A control box hangs by its upper edge from a robot's pedestal and would swing in toward the column at the bottom. Something has to fill the 90 mm between the column's face and the box's flat sheet-steel back, about 200 mm below the hangers, and take a push of some 110 N. The column is 80 × 80 mm slotted profile, with 8 mm slots on a 40 mm grid. A corner bracket beneath carries the part: two M8 slot bolts, 40 mm apart, rise into its underside 60 mm from the column. There is room for 100 × 100 mm, and 800 a year are needed.

The part is only a spacer in compression, but it must take two slot bolts 40 mm apart from below. A piece of the column's own 80 × 80 profile has exactly those slots, so it needs no drilling or tapping and adds no new stock.

It is sawn to 90 mm, the distance from column to box. The cut must be square, since one end lies on the column and the other on the box's back. The broad end spreads the 110 N over the sheet, where a narrow post could dent it.

Strength plays no part: on a section of well over 1,000 mm², 110 N is less than 0.1 MPa. The 6063-T6 profile is anodised after sawing.

The part in build123d (millimetres):

```python
"""Stub, drawn standing on its sawn end: z runs from the column's face to the box's back, and y points up in use."""

import functools
from build123d import *

GRID, SLOT_W, PROFILE_CORNER = 40, 8.2, 4.5  # 40 mm profile system, slot 8
SLOT_LIP, SLOT_ROOM, SLOT_DEPTH, CORE_D, PROFILE_WEB = 4.5, 20, 12.5, 6.8, 2.5
BOX_Y = -130
STUB_L = -BOX_Y - GRID


@functools.cache
def profile_section(rows):
    """Slotted profile, two grids wide and one or two high."""
    mouth, room, floor = SLOT_W / 2, SLOT_ROOM / 2, SLOT_ROOM / 2 - SLOT_DEPTH + SLOT_LIP + 2.5
    half = [(mouth, 1), (mouth, -SLOT_LIP), (room, -SLOT_LIP), (room, -SLOT_LIP - 2.5), (floor, -SLOT_DEPTH)]
    slots = [Rot(0, 0, turn) * Pos(x, rows * GRID / 2) for turn in (0, 180) for x in (-GRID / 2, GRID / 2)]
    slots += [Rot(0, 0, turn) * Pos((k - (rows - 1) / 2) * GRID, GRID) for turn in (90, 270) for k in range(rows)]
    with BuildSketch() as section:
        RectangleRounded(2 * GRID, rows * GRID, PROFILE_CORNER)
        with Locations(*slots):
            Polygon(*[(-x, y) for x, y in half], *half[::-1], align=None, mode=Mode.SUBTRACT)
        with GridLocations(GRID, GRID, 2, rows):
            Circle(CORE_D / 2, mode=Mode.SUBTRACT)
        for turn in (0, 90)[:rows]:
            RectangleRounded(GRID - SLOT_ROOM - 2 * PROFILE_WEB, rows * GRID - 2 * SLOT_LIP, 2, rotation=turn, mode=Mode.SUBTRACT)
    return section.sketch


with BuildPart() as part:
    extrude(profile_section(2), STUB_L)

result = part.part
```
